Each suction head of a bag gripper slides up and down on four posts, and the posts' bushes need a common carrier. The bushes stand on a 168 mm square; each is Ø32, with an oval flange held by two M5 screws 48 mm apart. The carrier hangs from a central neck with a Ø100 foot and four M8 threads on Ø50. From the same centre, four M8 screws at 45 and 100 mm lie higher up and must be put in and tightened from below, past this piece; their heads are Ø13. Head and bag weigh about 40 kg and are lifted with up to 2 g. With two heads on a gripper, that is 400 a year.

All these neighbours are holes in one plane, so a flat plate will do: 228 × 228 with 12 mm corners, cut by laser from 6061-T6 to keep the payload for bags.

Each post pulls with 40 × 2 × 9.81 / 4 = 196 N. This draws the plate down, away from the neck's foot, so it bends from the neck's screws, about 94 mm in from the post. At 10 mm thick, a strip 100 mm wide, less the screw's 9 mm hole, sees 12 MPa. The thickness really serves the M5 threads, which get two diameters.

The bush holes are 33, half a millimetre clear all round, so the jig-drilled M5 threads place the bushes and not the laser-cut holes. Each flange is turned square to the plate's diagonal, which keeps its threads 13 mm from the edge.

Four 15 mm holes let the upper M8 screws and their key pass. Threads and these holes are drilled in a jig after the laser. Tumbling breaks the edges.

The part in FreeCAD (millimetres):

```python
"""Guide plate."""

import math
import FreeCAD as App
import Part
from FreeCAD import Vector


def polar(r, angle, about=(0, 0)):
    return (about[0] + r * math.cos(math.radians(angle)), about[1] + r * math.sin(math.radians(angle)))


def ring(pcd, count, start=0, about=(0, 0)):
    return [polar(pcd / 2, start + 360 * k / count, about) for k in range(count)]


def corners(across, along, about=(0, 0)):
    return [(about[0] + i * across / 2, about[1] + j * along / 2) for i, j in ((1, 1), (-1, 1), (-1, -1), (1, -1))]


CLEAR = {3: 3.4, 4: 4.5, 5: 5.5, 6: 6.6, 8: 9, 10: 11, 12: 13.5, 16: 17.5, 20: 22}
BEAM_SPREAD = 200
CARRIER_SCREWS = corners(90, BEAM_SPREAD)
NECK_SCREWS = ring(50, 4, 45)
HEAD_PLATE = 228
HEAD_PLATE_THICKNESS = 10
DRIVER_HOLE = 15  # under each of the upper M8 screws (CARRIER_SCREWS), for its head and key
POSTS = corners(168, 168)
BUSH = (32, 80)
BUSH_SCREWS = ring(48, 2)


def oblong(size, r, thickness):
    box = Part.makeBox(size[0], size[1], thickness, Vector(-size[0] / 2, -size[1] / 2, 0))
    upright = [e for e in box.Edges if e.BoundBox.ZLength > thickness / 2]
    return box.makeFillet(r, upright)


def plate(outline, thickness, holes=()):
    """A flat piece on z = 0; holes are (points, diameter)."""
    tools = [Part.makeCylinder(d / 2, thickness + 2, Vector(x, y, -1)) for points, d in holes for x, y in points]
    return outline.cut(tools)


BUSH_THREADS = [polar(x, 135 + 90 * k, post) for k, post in enumerate(POSTS) for x, _ in BUSH_SCREWS]

guide = plate(
    oblong((HEAD_PLATE, HEAD_PLATE), 12, HEAD_PLATE_THICKNESS),
    HEAD_PLATE_THICKNESS,
    [
        (POSTS, BUSH[0] + 1),
        (NECK_SCREWS, CLEAR[8]),
        (BUSH_THREADS, 5),
        (CARRIER_SCREWS, DRIVER_HOLE),
    ],
)

result = guide
Part.show(result)
```
